Design the support for a laser scanner that looks out through a slot in a cart's body, just above a castor.

Datum: the scanner's vertical axis at the floor pan's top; x points outward from the cart's middle line.

- The scanner weighs 170 g and is 62 mm square, turned 45° to x. Its base must lie at z = 82.
- It has M3 threads at (31.1, 0), (-31.1, 0) and (0, -31.1), reached from below through the pan.
- The pan offers M4 threads at x = -74, y = ±24.
- The castor's housing and nuts reach x = -55.5 near the pan. Its spring tube, 36 mm across at (-19, 36), rises to z = 59.
- Free floor: x from -98 to -55.5, y from -50 to 41.
- The scan must stay level while the cart runs over floor joints.
- Indoor air, some dust. The yearly need is 600.

The scanner sits above the castor, but the only free floor is beside it. The bracket is therefore a Z: a foot on the free floor, an upright web, and a shelf that reaches back over the castor.

It is laser-cut from 2 mm S235, bent twice and zinc plated. Steel is three times as stiff as aluminium of the same thickness, and here tilt matters more than weight. The web is 74 mm wide. It carries the scanner's 1.7 N at 59 mm and the shelf's own 1.1 N at 48 mm, and tilts by (1.7 × 59 + 1.1 × 48) × 80 / (210,000 × 49) = 0.0012 rad. The shelf's bend adds about (1.7 × 59 + 1.1 × 48) × 59 / (2 × 210,000 × 49) = 0.0004 rad. The scanner thus tilts by 0.0016 rad, about 0.09°, which moves the scan by 8 mm at 5 m. A jolt of 1 g at a floor joint adds about as much again for a moment.

The web's near face is at x = -58, 2.5 mm clear of the castor's housing. The shelf's top is at z = 82, and its underside passes 21 mm above the spring tube. The shelf has three 3.4 mm holes for the scanner, and the foot two 4.5 mm holes. The 74 mm width leaves 4 mm to the limit at y = 41.

The model, in FreeCAD:

```python
"""Lidar bracket."""

import FreeCAD as App
import Part
from FreeCAD import Vector

LEDGE_Z = 219
SKIN = 2  # the bracket's sheet
CLEAR = {3: 3.4, 4: 4.5, 6: 6.6, 8: 8.4}
PAN_Z = 100
PAN_T = 4
PAN_TOP = PAN_Z + PAN_T
LIDAR_PROUD = 3
LIDAR_BODY_H = 36
LIDAR_HOLES = 44
LIDAR_SHELF, LIDAR_WEB, LIDAR_FOOT, LIDAR_FOOT_SCREWS = 74, -58, -84, ((-74, -24), (-74, 24))
LIDAR_Z = LEDGE_Z + LIDAR_PROUD - LIDAR_BODY_H


def grid(size, centre=(0, 0)):
    """The four corners of a hole pattern."""
    return [(centre[0] + i * size[0] / 2, centre[1] + j * size[1] / 2) for i in (-1, 1) for j in (-1, 1)]


LIDAR_SCREWS = [(x, y) for x, y in grid((LIDAR_HOLES, LIDAR_HOLES)) if x >= y]


def bent(points, width, t=SKIN):
    """A bent sheet, centred on the XZ plane: the metal lies left of the line, and the inside radius is one thickness."""
    line = [Vector(x, 0, z) for x, z in points]
    ways = [(b - a).normalize() for a, b in zip(line, line[1:])]
    left = [Vector(-w.z, 0, w.x) for w in ways]
    other = [p + (m + n) * (t / (1 + m.dot(n))) for p, m, n in zip(line, left[:1] + left, left + left[-1:])]
    section = Part.Face(Part.makePolygon(line + other[::-1] + line[:1]))
    sheet = section.translated(Vector(0, -width / 2, 0)).extrude(Vector(0, width, 0))
    for k in range(1, len(line) - 1):
        radii = (2 * t, t) if left[k - 1].dot(ways[k]) > 0 else (t, 2 * t)
        for corner, radius in zip((line[k], other[k]), radii):
            # the edge along a bend has its middle at the section's corner
            edges = [e for e in sheet.Edges if e.CenterOfMass.distanceToPoint(corner) < 1e-3]
            sheet = sheet.makeFillet(radius, edges)
    return sheet


h = LIDAR_Z - SKIN - PAN_TOP
bracket = bent([(LIDAR_FOOT, 0), (LIDAR_WEB, 0), (LIDAR_WEB, h), (LIDAR_SHELF / 2, h)], LIDAR_SHELF)

turn = App.Rotation(Vector(0, 0, 1), -45)
holes = [
    Part.makeCylinder(CLEAR[3] / 2, SKIN + 2, turn.multVec(Vector(x, y, 0)) + Vector(0, 0, h - 1))
    for x, y in LIDAR_SCREWS
]
holes += [Part.makeCylinder(CLEAR[4] / 2, SKIN + 2, Vector(x, y, -1)) for x, y in LIDAR_FOOT_SCREWS]

result = bracket.cut(holes)
Part.show(result)
```
